Both flanks of a battery tractor need a removable cover that also lets fresh air in to the lead cells. Measured back from the front cover's face and up from the ground, the neighbouring covers end at 238 and begin again at 1,130, and their visible band runs from 265 to 600. The frame's flat side lies directly behind, with M6 threads at 290, 684 and 1,078, each at heights of 300 and 565; welding may move them by a few tenths of a millimetre. An opening in the frame leads to the battery, from 775 to 1,050 and from 325 to 540 high. The cells' filler plugs begin at 496. Ventilation needs at least 140 cm² on each side. The plants are indoors, and people brush past the edges. Annual need: 120.

The frame backs this cover all round its edge, so flat 2 mm DC01 is stiff enough and needs no flanges. It is laser cut, its edges are broken, and it is powder coated.

The sheet runs from 240 to 1,128, which leaves 2 mm to each neighbour, and fills the band's full height of 335. Holes of 7.5 mm give an M6 screw 0.75 mm of room every way, which takes up the weld scatter.

Air comes through twenty level slots of 95 × 8 mm, in two columns of ten. Each opens 7.46 cm², so a side has 149 cm². They span 810 to 1,015 and heights of 335 to 505, all within the frame's opening, so none is blind. Most of them lie below the filler plugs, so that air enters low.

The pattern has no handed feature, and the same piece fits either flank, turned over so that its slots stay at the rear. But with rear holes at 1,078, all six would also match with the sheet end for end: the slots would then span 354 to 559, the battery's opening would be covered, and that side would give none of the 140 cm² it needs. So the rear holes are at 1,060, and the frame's designer is asked to move the rear threads on both flanks from 1,078 to 1,060 as well. A reversed sheet then misses four of the six threads by 18 mm, and the 2 mm to each neighbour doesn't let it slide to meet them. No sheet should be cut until the frame's change is settled, because the two rear holes miss the present threads by 18 mm.

The part in build123d (millimetres):

```python
"""Side panel, laid flat: x runs back from the front cover's face, and y is the height above the ground."""

from build123d import *

skin = 2
cover_hole = 7.5  # for M6, with room for the weldment's scatter
band_low = 265
band_high = 600
cover_back = 238
hood_front = 1130
panel_screw_z = (300, 565)
side_screw_y = (290, 684, 1060)  # uneven, so that a sheet put on end for end misses its threads
vent_long, vent_pitch, side_vents_at = 95, 110, (912, 420)
battery_vent, battery_vent_pitch = 8, 18
CUT = Mode.SUBTRACT


def outline(corners):
    """A polygon of (x, y) or (x, y, radius) corners."""
    with BuildSketch() as sketch:
        Polygon(*[corner[:2] for corner in corners], align=None)
        for x, y, *radius in corners:
            if radius:
                fillet(sketch.vertices().sort_by_distance((x, y, 0))[0], radius[0])
    return sketch.sketch


def holes(points, d):
    """Round holes in the open sketch."""
    with Locations(*points):
        Circle(d / 2, mode=CUT)


with BuildPart() as panel:
    with BuildSketch():
        add(outline([(cover_back + 2, band_low), (hood_front - 2, band_low), (hood_front - 2, band_high), (cover_back + 2, band_high)]))
        holes([(y, z) for y in side_screw_y for z in panel_screw_z], cover_hole)
        with Locations(side_vents_at), GridLocations(vent_pitch, battery_vent_pitch, 2, 10):
            SlotOverall(vent_long, battery_vent, mode=CUT)  # 150 cm2 a side let air in under the cells' plugs
    extrude(amount=skin)

result = panel.part
```
